- Keeps the stray field of a servo motor's rotor and windings away from magnetic turn sensors behind it.
- It lies between the flat back of the rear bracket and the encoder base. Positions are from the motor's axis.
- The base is 64 mm across; its 32.9 mm collar passes through to centre in the bracket's 33 mm bore. Three M3 screws on a 55 mm circle, at 30°, 150° and 270°, clamp everything.
- Three things on the cable side stay open: a wire grommet from radius 42 mm at 0°, a socket window 11.5 mm radially by 19 mm at radius 40.4 and -45°, and an earth screw at radius 45 and +45°.
- The cover's wall stands at radius 55 mm.
- Its thickness adds to the encoder's height, so it must be even. 20,000 a year.

To lead a field aside, the plate has to be magnetically soft and cover as much as it can. Low-carbon DC01 sheet of 1.5 mm does that cheaply, and one stroke pierces and blanks it. Zinc plating stops rust.

The outline is a 104 mm disc, just inside the cover. On the cable side everything beyond radius 34 mm is cut away over 130°, which frees grommet, socket and earth screw with one opening. The remaining inner disc still supports the whole 64 mm base, so the base can't tilt on an edge.

The centre hole is 33.2 mm, wider than the base's collar: the collar centres in the bracket's bore, and the shield only has to let it through. Three 3.4 mm holes take the screws.

CAD program (CadQuery, mm):

```python
"""Magnetic shield."""

import math
import cadquery as cq

M3_CLEAR = 3.4
SHIELD_D, SHIELD_T, SHIELD_HOLE, SHIELD_CUT_R, SHIELD_CUT_ANGLE = 104, 1.52, 33.2, 34, 65  # cut away on the outlet side
ENCODER_PCD = 55
ENCODER_ANGLE = 30


def polar(radius, angle):
    return radius * math.cos(math.radians(angle)), radius * math.sin(math.radians(angle))


def circle_of(pcd, count, first=0):
    return [polar(pcd / 2, first + 360 * k / count) for k in range(count)]


ENCODER_HOLES = circle_of(ENCODER_PCD, 3, ENCODER_ANGLE)

shield = (
    cq.Workplane("XY")
    .moveTo(*polar(SHIELD_CUT_R, SHIELD_CUT_ANGLE))
    .lineTo(*polar(SHIELD_D / 2, SHIELD_CUT_ANGLE))
    .threePointArc((-SHIELD_D / 2, 0), polar(SHIELD_D / 2, -SHIELD_CUT_ANGLE))
    .lineTo(*polar(SHIELD_CUT_R, -SHIELD_CUT_ANGLE))
    .threePointArc((SHIELD_CUT_R, 0), polar(SHIELD_CUT_R, SHIELD_CUT_ANGLE))
    .close()
    .extrude(SHIELD_T)
    .edges("|Z")
    .fillet(3)
    .faces(">Z")
    .workplane(origin=(0, 0, 0))
    .pushPoints([(0, 0)])
    .hole(SHIELD_HOLE)
    .pushPoints(ENCODER_HOLES)
    .hole(M3_CLEAR)
)

result = shield
```
